- One sheet of a 70 mm stator stack with twelve tooth coils, for a ten-pole motor. Datum: the shaft axis, first tooth at 0°.
- Inside it turns a rotor 54.6 mm across; gap field about 0.9 T at its peak, 250 Hz at rated speed.
- Outside: an aluminium housing bored 92 mm, shrunk on. It must still grip at 120 °C.
- A 5 mm wide key at 90° reaches in to 44.5 from the axis.
- End insulators locate by three 2 mm pegs, 43 from the axis at 0°, 120° and 240°.
- Each coil has 38 turns of 1.0 mm wire, laid by a needle that enters from the bore; slots are lined 0.5 thick.
- 4,000,000 a year.

Four million sheets a year call for a progressive die, and 250 Hz for thin steel: 0.35 mm M270-35A, varnished so that the stack bonds.

The 56 mm bore leaves a 0.7 mm gap. A tooth gathers the flux of a 14.7 mm pitch, about 0.66 T on average, into 7.2 mm: 0.66 × 14.7 / 7.2 = 1.35 T. The yoke carries half a tooth's flux to each side, so its thinnest place, behind the slot's middle, is 3.5 mm. That leaves about 69 mm² for each coil side, against 30 mm² of bare copper, and room for liner and needle. The slot mouth is 2.4 mm wide.

The outside is 92.15 mm. Between 20 and 120 °C aluminium outgrows steel by about 0.11 mm on this diameter, so the 0.15 still grips; the slackest pair, 0.11 tight, is then at its limit. The peg holes, 2.3 mm, and the key's notch all lie behind teeth, where the yoke carries least flux.

CAD program (CadQuery, mm):

```python
"""Stator lamination."""

import math
import cadquery as cq

STATOR_BORE = 92
STATOR_KEY = (5, 5, 16)
STATOR_KEY_DEPTH = 1.5
SLOTS = 12
STATOR_SHEET = 0.35
STATOR_D, STATOR_ID = STATOR_BORE + 0.15, 56  # shrunk into the housing at 200 C; the slackest pair grips up to 120 C, and the housing runs at 100 C
TOOTH_W, TOOTH_TIP_X, YOKE_X, SLOT_MOUTH, SLOT_R = 7.2, 29.2, 41.1, 2.4, 0.7
HALF_SLOT = math.radians(180 / SLOTS)
PEG_HOLE_D = 2.3
PEG_AT = 43
PEGS = 3


def in_slot(x, y):
    """A point given from the tooth on its right, seen from the middle of the slot."""
    return x * math.cos(HALF_SLOT) + y * math.sin(HALF_SLOT), y * math.cos(HALF_SLOT) - x * math.sin(HALF_SLOT)


def beside_slot(x, gap):
    """How far across a tooth the line lies that keeps gap from the slot's middle."""
    return x * math.tan(HALF_SLOT) - gap / math.cos(HALF_SLOT)


def slot_wall():
    """The corners of a slot that lies along x, from one tooth tip round to the other."""
    half = [
        in_slot(TOOTH_TIP_X, beside_slot(TOOTH_TIP_X, SLOT_MOUTH / 2)),
        in_slot(TOOTH_TIP_X, TOOTH_W / 2),
        in_slot(YOKE_X, TOOTH_W / 2),
    ]
    return [*half, (YOKE_X / math.cos(HALF_SLOT), 0), *[(x, -y) for x, y in half[::-1]]]


SLOT = [(STATOR_ID / 2 - 2, -SLOT_MOUTH / 2), *slot_wall(), (STATOR_ID / 2 - 2, SLOT_MOUTH / 2)]
KEY_FLOOR = STATOR_BORE / 2 - STATOR_KEY_DEPTH  # behind a tooth, where the yoke carries least flux

# every corner is rounded but those at the slot's mouth
slot = (
    cq.Workplane("XY")
    .polyline(SLOT)
    .close()
    .extrude(STATOR_SHEET)
    .edges("|Z")
    .filter(lambda e: abs(abs(e.Center().y) - SLOT_MOUTH / 2) > 1e-3)
    .fillet(SLOT_R)
)

key_notch = (
    cq.Workplane("XY", origin=(0, KEY_FLOOR, 0))
    .box(STATOR_KEY[0], 3, STATOR_SHEET, centered=(True, False, False))
    .edges("|Z and <Y")
    .fillet(0.2)
)

lamination = cq.Workplane("XY").circle(STATOR_D / 2).circle(STATOR_ID / 2).extrude(STATOR_SHEET)
for i in range(SLOTS):
    lamination = lamination.cut(slot.rotate((0, 0, 0), (0, 0, 1), (i + 0.5) * 360 / SLOTS))

lamination = lamination.cut(key_notch)

peg_holes = (
    cq.Workplane("XY")
    .polarArray(PEG_AT, 0, 360, PEGS)
    .circle(PEG_HOLE_D / 2)
    .extrude(STATOR_SHEET)
)

result = lamination.cut(peg_holes)
```
